Two of these guide a robot's battery drawer, one under each edge; a single design should serve both sides. Datum: the hull's floor at the middle of the rail's line of screws, x along the rail.

- The floor has 5.5 mm holes at x = −240, 0 and 240. M5 screws come up through them and reach 11 mm above the floor.
- The drawer's floor is aluminium, 3.04 mm thick, with its underside 18 mm up. Its edge lies right above the screws' line.
- The battery's side is 7 mm inboard of that line, and a wall stands 10 mm outboard.
- The hull is 594 mm long inside. Bearing housings overhead leave 38 mm of height.
- With the drawer pulled out, each rail takes about 60 N down near its end, and 20 N up some 150 mm further in.
- It slides dry, with some dust. 300 a year.

Dry sliding against aluminium, with dust about, points to acetal: it needs no grease and doesn't score the drawer's edge. Bought telescopic slides would carry more, but their balls clog, and 60 N doesn't call for them.

The rail is a 12 × 27 mm strip, 570 mm long, with a groove milled in one side. The groove is 3.5 mm high for the 3.04 mm sheet, and 6.5 mm deep, which leaves the edge 0.5 mm of side play. Above it 5.5 mm of acetal holds the drawer down when it hangs out. At each end the groove flares by 4 mm up and down over 16 mm, so the drawer finds its way in.

Groove and holes are symmetrical about the middle, so the same rail turned round fits the other side. The M5 threads are 13 mm deep, and the drill's point stops 1.7 mm below the groove.

CAD program (CadQuery, mm):

```python
"""Battery rail. Along x; the groove for the tray opens to +y, and flares at both ends."""

import math
import cadquery as cq


def tan(angle):
    return math.tan(math.radians(angle))


PLATE = 3.04
PITCH = {3: 0.5, 4: 0.7, 5: 0.8, 6: 1, 8: 1.25, 10: 1.5}
FLOOR_Z = 100
SOLE_Z = FLOOR_Z + PLATE
DRAWER_Z = 121
RAIL_W = 12
RAIL_H = 27
RAIL_L = 570
RAIL_GROOVE = (3.5, 6.5)
RAIL_HOLES, RAIL_TAP_DEPTH, RAIL_MOUTH = (-240, 0, 240), 13, (16, 4)


def both_sides(half):
    """An outline from its right half."""
    return [*half, *[(-x, y) for x, y in half[::-1]]]


def across(y):
    """The upright plane at y, with the rail's x and z as its axes."""
    return cq.Workplane("XZ", origin=(0, y, 0))


def tapped(d, thread, drilled):
    """Half section of a blind tapped hole that runs up from z = 0, with its drill's point."""
    core = round(d - PITCH[d] + 0.01, 1) / 2
    return [(0, 0), (d / 2, 0), (d / 2, thread), (core, thread), (core, drilled), (0, drilled + core / tan(59))]


(width, depth), (run, flare), low, end = RAIL_GROOVE, RAIL_MOUTH, DRAWER_Z - SOLE_Z, RAIL_L / 2
groove = (
    across(RAIL_W / 2)
    .polyline(both_sides([(end - run, low), (end, low - flare), (end, low + width + flare), (end - run, low + width)]))
    .close()
    .extrude(depth, both=True)
)
hole = (
    cq.Workplane("XZ")
    .polyline(tapped(5, RAIL_TAP_DEPTH, RAIL_TAP_DEPTH + 2))
    .close()
    .revolve(360, (0, 0, 0), (0, 1, 0))
)

rail = cq.Workplane("XY").box(RAIL_L, RAIL_W, RAIL_H, centered=(True, True, False)).cut(groove)
for x in RAIL_HOLES:
    rail = rail.cut(hole.translate((x, 0, 0)))

result = rail
```
